Guides the sprung plunger that locks a portable winch to its mounting bracket.

Datum: the plunger's axis, 8 mm above a flat pad on the gear case; positions along it from the middle of the tongue's channel, positive toward the knob.
- Bracket's tongue: 17.5 mm wide, slides in across the axis from one side, stands 4.5 mm above the pad and ends up to 7 mm past the axis, with its corners rounded 4.5 mm like the channel's.
- Plunger: 10.94 mm across, from −32.5 to 3, but for a 5 mm neck from −22 to −2. Its stem, 7.6 mm across up to a shoulder at 12 and 6.5 mm beyond, leaves toward the knob, which rests on this part at 26. The collar between neck and stem lies in a notch of the tongue and locks it. A hand pulls the plunger 12 mm out against a stop inside, and the neck then lets the tongue pass.
- Spring: 9.5 mm outside, round the stem, from 3 to 24.
- Pad: M4 threads at −16 and 7, 13.5 mm beside the axis, on the side away from the tongue's entry.
- Loads: 180 N from the tongue, 40 N from the hand.
- Outdoors, with vibration. 300 a year.

This is a small tube with a foot and a thin end wall, so I investment cast it in aluminium A356, then drill and ream it.

The tube is 17.5 mm across, bored 11 mm from the open end, which gives the plunger 0.06 mm of play. It is 59 mm long, from −33 to 26. The bore stops 2 mm short of the knob's end. That wall has a 6.6 mm hole for the stem. It carries the spring inside and the knob outside, and it stops the plunger when it is pulled.

The underside is flat on the pad. A window 18 mm wide and 5 mm high is cut across it for the tongue, so the plunger crosses the tongue's path there.

The tongue enters from one side, so the foot is on the other: a flange 4 mm thick with two 4.5 mm holes over the pad's threads. A small lug stands at the knob's end of the flange.

The part in FreeCAD (millimetres):

```python
"""Latch body."""

import FreeCAD as App
import Part
from FreeCAD import Vector

CASE_Z = -56
SEAM_Z = -12
PAD_Y = 77
CHANNEL_Z = -28
CHANNEL = (50, 18, 4.5)
CHANNEL_END = 3
LATCH_AT = (-4, PAD_Y + 8)
LATCH_D = 17.5
LATCH_Z = -61
LATCH_END = -2
LATCH_BORE = 11
STEM_D = 6.5
LATCH_SCREWS = [(13.5, -44), (13.5, -21)]
LATCH_FLANGE_T = 4
LATCH_WALL = 2
LATCH_WINDOW = 5


def rod(d, start, end):
    return Part.makeCylinder(d / 2, end - start, Vector(0, 0, start))


def block(x, y, z):
    return Part.makeBox(x[1] - x[0], y[1] - y[0], z[1] - z[0], Vector(x[0], y[0], z[0]))


LATCH_BASE = PAD_Y - LATCH_AT[1]


def plate(points, thickness):
    outline = [Vector(x, LATCH_BASE, z) for x, z in points + points[:1]]
    return Part.Face(Part.makePolygon(outline)).extrude(Vector(0, thickness, 0))


def edges_along_y(shape):
    return [e for e in shape.Edges if e.BoundBox.YLength > 1]


def latch_casting():
    """Drawn about the plunger's axis, with +Z toward the knob. The brief's zero is at z = -28, the pad at y = -8."""
    barrel = rod(LATCH_D, LATCH_Z, LATCH_END).cut(
        block((-10, 10), (-10, LATCH_BASE), (LATCH_Z, LATCH_END))
    )
    flange = plate(
        [(0, CASE_Z), (8, CASE_Z), (19, -49), (19, SEAM_Z), (0, SEAM_Z)],
        LATCH_FLANGE_T,
    )
    lug = plate([(0, -15), (17, -15), (17, -7), (8, LATCH_END), (0, LATCH_END)], 12)
    lug = lug.makeFillet(3, [e for e in edges_along_y(lug) if e.CenterOfMass.x > 16.9])
    return barrel.fuse(flange).fuse(lug).removeSplitter()


window_x = CHANNEL_END - LATCH_AT[0]
window = block(
    (window_x - CHANNEL[0], window_x),
    (LATCH_BASE, LATCH_BASE + LATCH_WINDOW),
    (CHANNEL_Z - CHANNEL[1] / 2, CHANNEL_Z + CHANNEL[1] / 2),
)
window = window.makeFillet(CHANNEL[2], edges_along_y(window))
screws = [
    Part.makeCylinder(4.5 / 2, LATCH_FLANGE_T, Vector(x, LATCH_BASE, z), Vector(0, 1, 0))
    for x, z in LATCH_SCREWS
]

result = (
    latch_casting()
    .cut(rod(LATCH_BORE, LATCH_Z, LATCH_END - LATCH_WALL))
    .cut(rod(STEM_D + 0.1, LATCH_END - 5, LATCH_END))
    .cut(window)
    .cut(screws)
    .removeSplitter()
)
Part.show(result)
```
